At a conveyor station a lift raises totes off the rollers so that a crane's fork can reach under them. Design the bars that touch the tote, two per station and two stations, so 48 a year.

Datum is the station's middle, measured along the conveyor. The tote is 400 mm long in that direction, 600 across, and weighs 50 kg. Its floor is 12 mm smaller on every side, 376 by 576. Rollers fill the space up to 137.5 mm from the middle, and the next one starts at 275. The fork needs 116 mm to each side.

The lift offers a steel lip on each side, 400 mm long across the conveyor, reaching outward from 200 to 240 mm. It has two 6.6 mm holes 300 mm apart, 224 mm from the middle. At rest the lips lie 22 mm below the roller tops, and totes must pass freely above. Polypropylene totes should not be scratched.

The tote's floor ends at 188 mm, 12 short of the lip, so the bar has to reach inward from the lip. It is 100 mm wide and lies from 150 to 250 mm. The tote rests on the inner 38 mm, with 12.5 mm to the rollers on one side and 25 on the other. The fork has 34 mm to spare.

Thickness follows from the rest position: 20 mm on lips that lie 22 mm down leaves the bar 2 mm below the roller tops.

A length of 600 mm supports the tote's whole width. Each bar carries 250 N, about 31 mm inward of the lip. That is 8 N m over a long, 20 mm thick section, so plastic is ample. Acetal is slippery and won't scratch a tote that brushes it. The bar is sawn from flat stock and drilled.

Two M6 screws, 24 mm off the bar's centre line, are sunk into the top so nothing catches the tote.

CAD program (CadQuery, mm):

```python
"""Station bar. The origin is the middle of its top, 200 mm from the station's middle; x runs across the conveyor and y outward."""

import cadquery as cq

CLEAR = {3: 3.4, 4: 4.5, 5: 5.5, 6: 6.6, 8: 9, 10: 11, 12: 13.5, 14: 16, 16: 17.5, 20: 22}  # ISO 273 clearance holes
SUNK = 2.24  # ISO 10642 head, in diameters
STATION_BAR = (600, 100, 20)
CRADLE_SCREWS = (150, 24)
SIDES = (-1, 1)

mouths = [(side * CRADLE_SCREWS[0], CRADLE_SCREWS[1]) for side in SIDES]

result = (
    cq.Workplane("XY")
    .rect(STATION_BAR[0], STATION_BAR[1])
    .extrude(-STATION_BAR[2])
    .pushPoints(mouths)
    .cskHole(CLEAR[6], SUNK * 6, 90)
)
```
